A robot's forearm leaves its elbow joint at a right angle, and this hollow piece makes the turn. Measure from the point where the elbow axis and the forearm axis cross.

Along the elbow axis, the joint's spigot is Ø63.96 and 9 long; its end lies at 35.5. Eight M3 × 8 countersunk screws enter it radially at 39.54, and a Ø2.5 pin stands out on top at 42. A split ring of 71 bore is opened over the connection and runs in the Ø73.4 mouth of the elbow's housing, which begins at 43.

Along the forearm axis, the tube's spigot is Ø51.96 and 7.85 long, with its end at 41. It takes eight M2.5 × 8 at 44.45, and has a Ø2.5 pin on top at 46.35. A rubber band for Ø58.4 covers it.

At both ends the first screw is 22.5° from the top. Six thin wires must pass. The elbow drives with up to 28 N m, and its brake can load the piece with up to 66 N m before it slips. Splashes are usual. Volume is 2,000 a year.

A curved hollow can't be reached well by a cutter, and welding two tubes would distort the seats. Die casting in A380 forms it in one shot. Two straight slides, one from each port, meet inside and end on the curved back wall, so no loose core is needed. Where the slides meet they leave flash on a sharp edge, and on the inner side of the turn the wires twist past it and would chafe. So after casting the flash comes off, and a burr through the smaller port rounds the edge to 1 mm all the way round, 18 to 31 mm inside the collar's end. The slides can't form this radius themselves, because it would lock them in the casting.

The body narrows smoothly from Ø75 to Ø62.5, with a wall of at least 3.5 mm round the curve. The load does not set that wall. The smaller collar, Ø58.4 over Ø52, sees about 11 MPa at the brake's 66 N m even after its eight countersinks are taken off.

Both collars are cast with 0.6 mm of stock and then turned, because their bores set the forearm's direction. The countersinks bring the screw heads below the surface, under ring and band. An open slot on top of each collar takes the spigot's pin.

The part in CadQuery (millimetres):

```python
"""Elbow bend."""

from math import cos, hypot, radians, sin, tan
import cadquery as cq

UPPER_ARM_OFFSET = 120
FOREARM_OFFSET = 27
LEAD_IN = 0.5
EDGE = 0.3
STOCK = 0.6  # on the machined faces of die castings
DRAFT = 1.2
TAPER = 2 * tan(radians(DRAFT))
CLEARANCE = {2: 2.4, 2.5: 2.9, 3: 3.4, 4: 4.5, 5: 5.5, 6: 6.6}
SUNK_HEAD = {2.5: (5.6, 1.5), 3: (6.72, 2), 4: (8.96, 2.5)}  # diameter, key
SUNK_BY = 0.2
KEY_PIN = (2.5, 6, 2.5)  # diameter, length, below the end of a collar; it clocks each connection
KEY_SLOT = (KEY_PIN[0] + 0.02, KEY_PIN[2] + 0.5)  # wide, deep to the centre of its round end
COLLAR_LAP = 1.5  # a collar reaches so far into the mouth of the joint before it


class Size:
    """One joint size. The origin is where the side port's axis (+x) meets the joint's; +z points to the cap."""

    def __init__(s, **sizes):
        s.out, s.port, s.band = sizes["out"], sizes["port"], sizes["band"]
        s.screw, s.collar, s.spigot, s.ring_screws = sizes["screw"], sizes["collar"], sizes["spigot"], sizes["ring_screws"]
        s.collar_height = s.band + COLLAR_LAP
        s.ring_z = s.band - SUNK_HEAD[s.screw][0] / 2 - 0.1
        s.flange_end = -s.out - s.band


MEDIUM = Size(port=75, out=50, band=7.5, screw=3, collar=71, spigot=64, ring_screws=8)
SMALL = Size(port=62.5, out=44, band=6.35, screw=2.5, collar=58.4, spigot=52, ring_screws=8)
BEND_IN = UPPER_ARM_OFFSET - FOREARM_OFFSET + MEDIUM.flange_end
BEND_OUT = 41
BEND_WALL = 3.5
BEND_CORES = (85, 45)  # depths
BEND_EDGE = 1  # radius where the two bores meet, made after casting; the wires twist past it


def polar(r, angle, z=0):
    return (r * cos(radians(angle)), r * sin(radians(angle)), z)


def spaced(count, start=0):
    return [start + k * 360 / count for k in range(count)]


def corners(section):
    """(radius, z) of a closed turned section of (diameter, z) or (diameter, z, chamfer) points."""
    plain = [(p[0] / 2, p[1]) for p in section]
    points = []
    for k, (r, z) in enumerate(plain):
        if len(section[k]) == 2:
            points.append((r, z))
            continue
        for r1, z1 in (plain[k - 1], plain[(k + 1) % len(plain)]):
            part = section[k][2] / hypot(r1 - r, z1 - z)
            points.append((r + (r1 - r) * part, z + (z1 - z) * part))
    return points


def turned(section):
    profile = cq.Workplane("XZ").polyline(corners(section)).close()
    return profile.revolve(360, (0, 0, 0), (0, 1, 0)).val()


def ring(bore, d, z0, z1):
    return [(bore, z0), (d, z0), (d, z1), (bore, z1)]


def countersunk(d, depth):
    head, hole = SUNK_HEAD[d][0] + 2 * SUNK_BY, CLEARANCE[d]
    return turned([(0, -depth), (hole, -depth), (hole, (hole - head) / 2), (head + 2, 1), (0, 1)])


def radial(r, angle, z):
    """A plane on a cylinder whose z points outward."""
    return cq.Plane(origin=polar(r, angle, z), xDir=(0, 0, 1), normal=polar(1, angle))


def ring_angles(s):
    return spaced(s.ring_screws, 180 / s.ring_screws)


def ring_places(s, d, z):
    return [cq.Location(radial(d / 2, a, z)) for a in ring_angles(s)]


def frame(origin, z, x):
    return cq.Location(cq.Plane(origin=origin, xDir=x, normal=z))


def collar_section(s):
    """From the shoulder on z = 0 over the collar and down its bore."""
    return [(s.collar, 0), (s.collar, s.collar_height, EDGE), (s.spigot, s.collar_height, LEAD_IN), (s.spigot, -0.5)]


def collar_cast(s):
    high, d = s.collar_height + STOCK, s.collar + 2 * STOCK
    return turned([(0, 0), (d + high * TAPER, 0), (d, high), (0, high)])


def collar_cut(s):
    """What the lathe takes off a cast collar."""
    d = s.port + 2
    return turned([(d, 0), *collar_section(s), (s.spigot - 4, -2.5), (0, -2.5), (0, 15), (d, 15)])


def collar_core(s, depth):
    top, d = s.collar_height + STOCK + 1, s.spigot - 2 * STOCK
    return turned([(0, -depth), (d - (top + depth) * TAPER, -depth), (d, top), (0, top)])


def collar_holes(s, at, key=0):
    """The countersunk holes, and at the angle "key" the open slot for the spigot's pin."""
    hole, (wide, deep) = countersunk(s.screw, (s.collar - s.spigot) / 2 + 1), KEY_SLOT
    slot = (
        cq.Workplane(radial(s.spigot / 2 - 1, key, s.collar_height))
        .slot2D(2 * deep + wide, wide)
        .extrude((s.collar - s.spigot) / 2 + 2)
        .val()
    )
    return [slot.moved(at), *[hole.moved(at * place) for place in ring_places(s, s.collar, s.ring_z)]]


BEND_KEYS = (90, -90)  # both slots of the elbow bend lie on top
BEND_PORTS = ((MEDIUM, frame((0, -BEND_IN, 0), (0, -1, 0), (1, 0, 0))), (SMALL, frame((BEND_OUT, 0, 0), (1, 0, 0), (0, -1, 0))))


def bend_body(wall):
    """A quarter turn that narrows from the elbow's size to the forearm's."""
    circles = []
    for k in range(9):
        t = radians(k * 90 / 8)
        at = (BEND_OUT * (1 - cos(t)), -BEND_IN * (1 - sin(t)), 0)
        past = {0: -1, 8: 1}.get(k, 0) * STOCK
        plane = cq.Plane(origin=at, xDir=(cos(t), -sin(t), 0), normal=(sin(t), cos(t), 0))
        r = (MEDIUM.port * cos(t) ** 2 + SMALL.port * sin(t) ** 2) / 2 - wall
        circles.append(cq.Workplane(plane).workplane(offset=past).circle(r).val())
    body = cq.Workplane(obj=cq.Solid.makeLoft(circles))
    for s, place in BEND_PORTS:
        end = turned(ring(0, s.spigot, 0, 15)) if wall else collar_cast(s)
        body = body.union(end.moved(place))
    return body


half_turn = cq.Location((0, 0, 0), (0, 0, 1), 180)  # so that the first core's seam stays clear of the rounded edge
cores = [
    collar_core(s, depth).moved(place * half_turn)
    for (s, place), depth in zip(BEND_PORTS, BEND_CORES)
]
room = (
    cq.Workplane(obj=cores[0])
    .union(cores[1])
    .edges()
    .filter(lambda e: e.geomType() not in ("LINE", "CIRCLE"))
    .fillet(BEND_EDGE)
    .intersect(bend_body(BEND_WALL))
)

bend = bend_body(0).cut(room)
for (s, place), key in zip(BEND_PORTS, BEND_KEYS):
    bend = bend.cut(collar_cut(s).moved(place))
    for hole in collar_holes(s, place, key):
        bend = bend.cut(hole)

result = bend
```
